A drone carries its parcel box on two sliding hooks that reach through slots in a stiff strap under the box lid. Design the hook; 200 a year.

The datum is an M3 thread in the underside of a sliding rod, with the hook closed. x points outward, z up.
- The rod has a flat at z 0, from x -5 to 12. It slides 12.2 mm inward to open.
- The strap's underside is at z -41. Its slot runs from x -10 to 13; the hook must hold the strap beyond x 13.
- The box can shift 1.5 mm either way in x.
- The hook moves in a guide slot 16.6 mm wide.
- Load: the 2.5 kg box at 3 g, shared by two hooks; take 37.5 N each.
- Open, the hook must clear the strap completely.

Food boxes and rain are near, and the strap rubs on the hook at each release.

A strip bent into a Z does the job: a flange under the rod, a web down through the slot, and a toe out under the strap. It is laser-cut from 1.5 mm stainless 304, which needs no coating that rubbing would wear off, and bent twice.

The toe ends at x 21.5. Shut, it lies 8.4 mm under the strap, or 6.9 mm with the box shifted. Open, it ends at x 9.3, which is 3.8 mm clear, or 2.3 mm at worst.

The weakest section is the flange at its 3.4 mm screw hole. With the load at the toe's tip, 37.5 x 21.5 = 806 N mm acts on (16 - 3.4) x 1.5² / 6 = 4.7 mm3. That gives 171 MPa, below the steel's yield of about 215 MPa.

The width of 16 mm leaves 0.3 mm on each side in the guide slot, so the slot's walls keep the hook from turning on its single screw. The flange reaches 4 mm behind the screw to bear on the rod's flat.

The model, in FreeCAD:

```python
"""Hook. A Z of sheet: screwed under the rod at the origin, its toe reaches out under the box's strap."""

import math

import FreeCAD as App
import Part
from FreeCAD import Vector

M3_CLEAR = 3.4
HOOK_T, HOOK_W, HOOK_BACK, HOOK_WEB, HOOK_TOE, HOOK_BEND = 1.5, 16, 4, 9, 21.5, 1.5
BOX_TOP = -34
CARD = 1
STRAP = (292, 80, 5)  # 9 MPa beside the slots with the full box at 3 g
STRAP_DROP = 2 * CARD + STRAP[2]
HOOK_DROP = STRAP_DROP - BOX_TOP + HOOK_T
DOWN = Vector(0, 0, -1)


def outline(points):
    """A polygon face in the XZ plane; a third number on a point is its corner radius."""
    corners = [Vector(x, 0, z) for x, z, *own in points]
    bends = []
    for i, corner in enumerate(corners):
        if len(points[i]) == 2:
            bends.append([corner])
            continue
        radius = points[i][2]
        back = (corners[i - 1] - corner).normalize()
        ahead = (corners[(i + 1) % len(corners)] - corner).normalize()
        half = back.getAngle(ahead) / 2
        reach = radius / math.tan(half)
        middle = corner + (back + ahead).normalize() * (radius / math.sin(half) - radius)
        bends.append([corner + back * reach, middle, corner + ahead * reach])
    edges = []
    for bend, following in zip(bends, bends[1:] + bends[:1]):
        if len(bend) == 3:
            edges.append(Part.Arc(*bend).toShape())
        edges.append(Part.LineSegment(bend[-1], following[0]).toShape())
    return Part.Face(Part.Wire(edges))


inner, outer, web = HOOK_BEND, HOOK_BEND + HOOK_T, HOOK_WEB + HOOK_T
section = [(-HOOK_BACK, 0), (web, 0, outer), (web, HOOK_T - HOOK_DROP, inner), (HOOK_TOE, HOOK_T - HOOK_DROP),
           (HOOK_TOE, -HOOK_DROP), (HOOK_WEB, -HOOK_DROP, outer), (HOOK_WEB, -HOOK_T, inner), (-HOOK_BACK, -HOOK_T)]
hook = outline(section).translated(Vector(0, -HOOK_W / 2, 0)).extrude(Vector(0, HOOK_W, 0))
hook = hook.cut(Part.makeCylinder(M3_CLEAR / 2, HOOK_T, Vector(0, 0, 0), DOWN))

result = hook
Part.show(result)
```
